The housing carries everything else in a shielded RJ45 keystone jack. Datum: middle of the screened front face's lower edge; D is depth, H height, in mm.

- Panel: hole 14.7 × 19.3 from H 0, 1.6 sheet from D 8.1. The jack swings in from behind; a finger frees it.
- Plug: 11.68 × 6.6 on a floor at H 3.6, stop at D 8.7, latch slots 6.3 and 4.06 wide, shoulders at D 2.6, pull 133 N.
- Insert, from behind (D 32.1): board 16.1 × 1.0 from H 13.6, tongue 11.4 wide to D 1.9; block 15.2 wide, ledge at H 7, barbs 8.2 off centre at D 27.3–29.5. Spring tips rest at H 8.2, under a carrier 9.5 wide. The springs' solder tails, at D 9.8–12.0, stand up to H 15.0, within 3.81 of the centre; the wire forks' tails and the stakes, behind D 13.2, up to H 15.4, within 7.35. Punch-down blows push the board up.
- Screens, 0.2 thick: 14.5 × 16 over the nose, 19.3 inside over the tray; earth fingers 2.5 high at H 7.4. The tray's screen has two openings for lugs, 3.2 wide, 5.85 off centre at D 24.1–30.4.
- Cover, from below: its legs fold in against the tray's front, and a tab on each, 0.2 × 1.7, enters it at H 8.2–9.9, 7.35 to 7.55 off centre, as far as D 11.3.

V-0, indoors, 1,000,000 a year.

Plug and insert enter from opposite ends, and the latch needs a gap under it, so I mould one piece in PC-ABS V0 with slides for port, tray and latch gap, drafted 0.5 degrees.

The port is 11.9 × 6.8 mm at the plug's stop. Two shoulders, 1.1 mm wide each, hold the plug's latch: with a 1.0 mm drop, 133 / (2 × 1.1 × 1.0) = 60 MPa, near yield. The lever's slot is therefore open down to the screen, so that the latch drops fully.

A fixed hook 11 mm wide takes the panel's lower edge. Above, an arm 9.0 mm long and about 1.07 mm thick ends in a ridge at H 20.3, which bends 1.0 mm to pass the hole: about 11 N and 2% strain. Its head droops to let the hole's edge over the tip.

Two rails back the board and take the punch-down blows. The tray's rim stands at H 7.1, so the block's ledge never lands on it. Notches catch the block's barbs.

CAD program (CadQuery, mm):

```python
"""Housing. The origin is the datum, on the outside of the nose's screen; D runs toward -x and H toward +z."""

import cadquery as cq
from math import radians, tan

T, BEND_R, GAP = 0.2, 0.25, 0.05  # shield strip, inside radius of its bends, room beside the block's barbs
CORNER = T + BEND_R
DRAFT = 0.5
SLOPE = tan(radians(DRAFT))
NOSE_W, NOSE_H, NOSE_END = 14.5, 16, -12.7
CATCH_X = -8.1  # the panel stands between here and the rear shield
LATCH_W, LATCH_BACK, LATCH_ROOT, LATCH_TIP = 11.4, -19.1, -16.9, -5.4
LATCH_UNDER = 18.7
LATCH_TOP = 19.9
NECK_Z = (18.35, 19.35)
TIP_Z, RIDGE_TOP = (17.7, 18.6), 20.3  # the head droops, so that the keystone hole's edge swings in over the tip and rides up the ramp
HOOK_W, HOOK_FRONT, HOOK_Z, HOOK_R = 11, -5.3, -1.3, 1.2
LUG_Y, LUG_W, LUG_X, LUG_TOP = 5.85, 2.9, (-30.3, -24.2), 19.3
PORT_W, PORT_H, PORT_Z = 11.9, 6.8, 3.6
PORT_TOP = PORT_Z + PORT_H
KEY_W, LEVER_W, KEY_Z, POCKET_Z = 6.3, 4.06, 2.1, 1.35
LEVER_Z = 0  # the lever's slot is open to the nose shield, so that the plug's shoulders drop well behind the catches; a thin floor would not fill
PLUG_CATCH, PLUG_STOP = -2.6, -8.7
PORT_LEAD = 0.25
FINGER_Z = 7.4
FINGER_W = 2.5
FINGER_L = 5.2
SHOULDER, REAR, DECK, TRAY_W, RIM, POST_Z = -10.4, -32.1, 17.2, 19.1, 7, 2.5
RIM_ROOM, RAIL_Y, RAIL_W = 0.1, 4.65, 0.5  # a punch-down blow lands on the rails behind the board, and never on the rim
JOGGLE = (-8.5, -9.9)
KNEE = (-10.3, 1.8)
LEG_L = 8.1
TAB_W = 1.7
TAB_Y = NOSE_W / 2 + 0.1
BOARD_Z, BOARD_T, BOARD_W, TONGUE_W, TONGUE_X = 13.6, 1, 16.1, 11.4, -1.9
BOARD_TOP = BOARD_Z + BOARD_T
TAIL_XS = (-10, -11.8)
TAIL_OUT = 0.4
CARRIER_W = 9.5
SILL_X, SILL_Z = -10, 8.2  # the springs' tips rest here
STAKE_Y = 6.3
STAKE_D = 2.1
BLOCK_W, BARB_X, BARB_Y, BARB_H = 15.2, (-29.5, -27.3), 8.2, 2.6
SIDE = "XZ"  # side outlines are (x, z); its offsets run toward the near side


def across(width, middle=0):
    return middle - width / 2, middle + width / 2


def prism(plane, points, start, end):
    """An outline extruded between two offsets of its plane."""
    return cq.Workplane(plane).workplane(offset=start).polyline(points).close().extrude(end - start)


def flare(outline, length, angle):
    """A wire on the XY plane, lofted upward and widening by the angle on every side."""
    wide = outline.offset2D(length * tan(radians(angle)), "intersection")[0]
    return cq.Solid.makeLoft([outline, wide.moved(cq.Location((0, 0, length)))], True)


def pad(plane, us, vs, start, end, taper=0):
    """A rectangle us x vs extruded between two offsets of its plane; with taper it narrows toward the end."""
    block = cq.Workplane("XY").rect(abs(us[1] - us[0]), abs(vs[1] - vs[0])).extrude(abs(end - start), taper=taper)
    base = cq.Plane.named(plane)
    middle = base.toWorldCoords((sum(us) / 2, sum(vs) / 2, start))
    place = cq.Plane(middle, base.xDir, base.zDir * (1 if end > start else -1))
    return cq.Workplane(obj=block.val().moved(cq.Location(place)))


def latch_gap():
    """Near half: the step of the nose, and the room under the latch."""
    points = [(0, NOSE_H - T), (0, TIP_Z[0]), (LATCH_TIP, TIP_Z[0]), (CATCH_X, NECK_Z[0]), (LATCH_ROOT, LATCH_UNDER), (LATCH_ROOT, DECK),
              (JOGGLE[1] - 0.15, DECK), (JOGGLE[0] - 0.15, NOSE_H - T)]
    outline = cq.Wire.makePolygon([cq.Vector(x, z, 0) for x, z in points], close=True)
    root = max(outline.Vertices(), key=lambda v: v.Y)
    gap = flare(outline.fillet2D(0.5, [root]), TRAY_W, DRAFT)
    return cq.Workplane(obj=gap.moved(cq.Location(cq.Plane.named(SIDE))))


def front_openings(body):
    body = body.cut(pad("YZ", across(NOSE_W), (0, NOSE_H), 0, -T))
    # Chamfers that clear the shield's bends
    for side in (-1, 1):
        y, z = side * (NOSE_W / 2 - T), NOSE_H / 2 + side * (NOSE_H / 2 - T)
        body = body.cut(prism("XY", [(-T, y), (-CORNER, y), (-T, y - side * BEND_R)], 0, NOSE_H))
        body = body.cut(prism(SIDE, [(-T, z), (-CORNER, z), (-T, z - side * BEND_R)], *across(NOSE_W)))
    # The port, which has its size at the plug's stop, its stepped keyway, and a chamfer round them
    mouth = -2 * PLUG_STOP * SLOPE
    body = (
        body.cut(pad("YZ", across(PORT_W + mouth), across(PORT_H + mouth, PORT_Z + PORT_H / 2), 0, PLUG_STOP, DRAFT))
        .cut(pad("YZ", across(KEY_W), (KEY_Z, PORT_Z), 0, PLUG_CATCH))
        .cut(pad("YZ", across(LEVER_W), (LEVER_Z, PORT_Z), 0, PLUG_CATCH))
    )
    for width, low, high in ((PORT_W + mouth, PORT_Z - mouth / 2, PORT_TOP + mouth / 2), (KEY_W, KEY_Z, PORT_TOP), (LEVER_W, LEVER_Z, PORT_TOP)):
        body = body.cut(pad("YZ", across(width + 2 * PORT_LEAD), (low - PORT_LEAD, high + PORT_LEAD), -T, -T - 2 * PORT_LEAD, 45))
    # Windows behind the earth fingers
    return body.cut(pad("YZ", across(NOSE_W), across(FINGER_W + 0.3, FINGER_Z), 0, -FINGER_L - 0.3, DRAFT))


def rear_openings(body):
    # The nose's back, room for the plug's latch behind its catches, and coring beside it
    body = body.cut(pad("YZ", across(TONGUE_W + 0.5), (POCKET_Z - 0.1, BOARD_TOP + 0.15), NOSE_END, SILL_X, DRAFT))
    body = body.cut(pad("YZ", across(KEY_W + 0.14), (POCKET_Z - 0.07, PORT_Z + 3), SILL_X, PLUG_CATCH, DRAFT))
    for side in (-1, 1):
        body = body.cut(pad("YZ", (side * (KEY_W / 2 + 1.1), side * (TONGUE_W / 2 + 0.1)), (POCKET_Z, PORT_Z - 1), SILL_X, PLUG_CATCH, DRAFT))
    # Room for the carrier, the board's tongue and the springs' solder tails
    body = (
        body.cut(pad("YZ", across(CARRIER_W + 0.2), (SILL_Z, PORT_TOP), SILL_X, PLUG_STOP))
        .cut(pad("YZ", across(CARRIER_W + 0.35), (PORT_TOP - 0.1, BOARD_TOP), SILL_X, TONGUE_X + 0.1, DRAFT))
        .cut(pad("YZ", across(TONGUE_W + 0.45), (BOARD_Z - 0.25, BOARD_TOP + 0.12), SILL_X, TONGUE_X + 0.1, DRAFT))
        .cut(pad("YZ", across(CARRIER_W - 0.9), (BOARD_TOP, BOARD_TOP + TAIL_OUT + 0.25), NOSE_END, TAIL_XS[0] + 0.7, DRAFT))
    )
    # The tray, with grooves for the board and room for the forks' tails
    body = (
        body.cut(pad("YZ", across(BLOCK_W + 0.5), (0, BOARD_TOP), REAR, NOSE_END, DRAFT))
        .cut(pad("YZ", across(BOARD_W + 0.6), (BOARD_Z - 0.35, BOARD_TOP + 0.2), REAR, NOSE_END, DRAFT))
        .cut(pad("YZ", across(2 * STAKE_Y + STAKE_D + 0.5), (BOARD_Z, DECK - 1.1), REAR, NOSE_END, DRAFT))
    )
    # Windows in the posts; the cover's tabs lock in them when its legs are folded in
    for side in (-1, 1):
        body = body.cut(pad("YZ", (side * (TAB_Y - 0.3), side * (TAB_Y + T + 0.12)), (KNEE[1] + LEG_L - TAB_W - 0.1, KNEE[1] + LEG_L + 0.3), NOSE_END, SHOULDER))
    return body


# Near half: nose and tray, drafted down from the deck; the tray's front stays as two posts
housing = (
    pad("XY", (REAR, 0), across(NOSE_W - 2 * T), DECK, T, DRAFT)
    .union(pad("XY", (REAR, SHOULDER), across(TRAY_W), DECK, POST_Z, DRAFT))
    .faces(">Z").edges("<X or <Y or >Y").fillet(BEND_R)
    .cut(prism(SIDE, [(REAR, 0), (NOSE_END + RIM * SLOPE, 0), (NOSE_END, RIM + RIM_ROOM), (REAR, RIM + RIM_ROOM)], *across(TRAY_W)))
)

# Panel latch: a tapered arm, and a slightly wider head with its ramp
latch = (
    prism(SIDE, [(LATCH_BACK, DECK), (LATCH_TIP, DECK), (LATCH_TIP, TIP_Z[1]), (CATCH_X + 0.2, RIDGE_TOP), (CATCH_X, NECK_Z[1]),
                 (LATCH_BACK + 0.9, LATCH_TOP)], *across(LATCH_W))
    .edges("|Y").edges(">>Z[-2] or >>Z[-4]").fillet(0.3)
    .edges("|Y").edges(">Z").fillet(0.1)
)
housing = housing.union(latch).cut(pad(SIDE, (LATCH_BACK, CATCH_X), (DECK, RIDGE_TOP), LATCH_W / 2 - 0.1, LATCH_W / 2))
housing = front_openings(housing)
housing = rear_openings(housing)

# Rail that backs the board from end to end
ends = [(REAR + 1, RAIL_W), (TONGUE_X + 0.1, RAIL_W + 2 * (TONGUE_X - REAR) * SLOPE)]
foot = cq.Wire.makePolygon([cq.Vector(x, way * w / 2 - RAIL_Y, 0) for way in (-1, 1) for x, w in ends[::-way]], close=True)
rail = cq.Workplane(obj=flare(foot, DECK - 0.5 - BOARD_TOP, 20)).translate((0, 0, BOARD_TOP))
housing = housing.union(rail).cut(latch_gap())

# The plug's shoulders drop through the floor behind their catches
housing = housing.cut(pad("XY", (HOOK_FRONT + 0.3, PLUG_CATCH), across(KEY_W), T, POCKET_Z))

# Fixed hook and lug
hook = pad("XY", (CATCH_X, HOOK_FRONT), across(HOOK_W), HOOK_Z, T).edges("|Z and >X").fillet(HOOK_R)
housing = housing.union(hook).cut(prism(SIDE, [(HOOK_FRONT, 0), (CATCH_X + 0.4, HOOK_Z), (HOOK_FRONT, HOOK_Z)], *across(HOOK_W)))
lug = (
    prism(SIDE, [(LUG_X[0], DECK), (LUG_X[1], DECK), (LUG_X[1] - (LUG_TOP - DECK), LUG_TOP), (LUG_X[0] + 0.1, LUG_TOP)],
          *across(LUG_W, LUG_Y))
    .edges("not <Z").fillet(0.25)
)
housing = housing.union(lug)

# Notches for the block's barbs
housing = housing.cut(pad("XY", (BARB_X[0] - 0.2, BARB_X[1] + 0.2), across(2 * (BARB_Y + GAP)), RIM, RIM + BARB_H + 0.2))

near = housing.cut(cq.Workplane("XY").box(100, 100, 100, centered=(True, False, True)))
result = near.union(near.mirror("XZ"))
```
